- Purpose: a stop behind each of two plastic cans in a vending machine, so that a can pushed in by hand always ends in the same place. It also holds that can's level sensor.
- Datum: the steel base on which the cans stand is z 0; a can's back face is y 0, with y pointing away from the can.
- Cans: 225 and 200 high, 12 litres each, at least 330 wide. The stop stands behind the middle of the taller one, for water, and 68 to one side of the middle of the other, for waste.
- Sensor: a disc 28 across and 9 thick, self-adhesive, with its lead at the centre of its back through a 5 mm bush. It reads through the can's wall and must sit within 2 mm of it without being pressed.
- Heights: 25 for "water low" in one can, 170 for "waste high" in the other.
- Splashes of water and sugar.
- Quantity: 400 a year, two per machine.

The can must hit metal, never the sensor. A channel does that: its two edges meet the can, and the sensor sits between them.

I bend it from 1.5 mm DC01, laser-cut, and weld it to the base before powder coating. The flanges are 12 mm deep, so the web's inner face lies 10.5 mm behind the can. Less the sensor's 9 mm, that leaves a gap of 1.5 mm. The channel is 44 mm wide outside and 41 inside, which leaves 6.5 mm on either side of the 28 mm disc, so it may sit a little off centre.

At 195 mm high it backs most of either can, so a full can doesn't tip over it. Both lead holes, at 25 and 170 mm, are in every piece. One part then serves either can, and the unused hole does no harm.

One such stop sets a can's depth but doesn't square the can. A push at the waste can's middle falls 46 mm outside the channel's nearer edge (68 - 22) and swings the can about that edge. At 1.3°, which is 7.5 mm over a width of 330 mm, the wall is already 2 mm from the sensor's centre (1.5 + 22 x tan 1.3°), and beyond that "waste high" may go unseen. So I ask the cabinet's designer for two stops behind each can, 100 mm to either side of its middle, one of them with the sensor. A push at the can's middle then falls between the two and holds the can flat against both.

That makes four per machine and 800 a year, twice the brief's number, but all are this same piece. I don't join a pair into one wide piece: the flanges would stand too far apart to keep a bulging can off the sensor. The water pump behind the cans, 126 mm wide, still comes out between the water can's two stops (200 - 44 = 156 mm).

CAD program (FreeCAD, mm):

```python
"""Can stop."""

import FreeCAD as App
import Part
from FreeCAD import Vector

SHEET = 1.5
LEAD_HOLE = 5
CAN_STOP = (44, 12, 195)
LEVELS = (25, 170)


def rounded_block(w, depth, height, r):
    """Upright block from y = 0 to depth, centred on x, with its two rear upright edges rounded."""
    block = Part.makeBox(w, depth, height, Vector(-w / 2, 0, 0))
    rear = [e for e in block.Edges
            if abs(e.CenterOfMass.y - depth) < 1e-6 and abs(abs(e.CenterOfMass.x) - w / 2) < 1e-6]
    return block.makeFillet(r, rear)


w, depth, height = CAN_STOP

# Folded channel, open towards y = 0, with an inside bend radius of SHEET
outer = rounded_block(w, depth, height, 2 * SHEET)
inner = rounded_block(w - 2 * SHEET, depth - SHEET, height, SHEET)
stop = outer.cut(inner)

holes = [Part.makeCylinder(LEAD_HOLE / 2, SHEET, Vector(0, depth - SHEET, z), Vector(0, 1, 0)) for z in LEVELS]
stop = stop.cut(holes)

result = stop
Part.show(result)
```
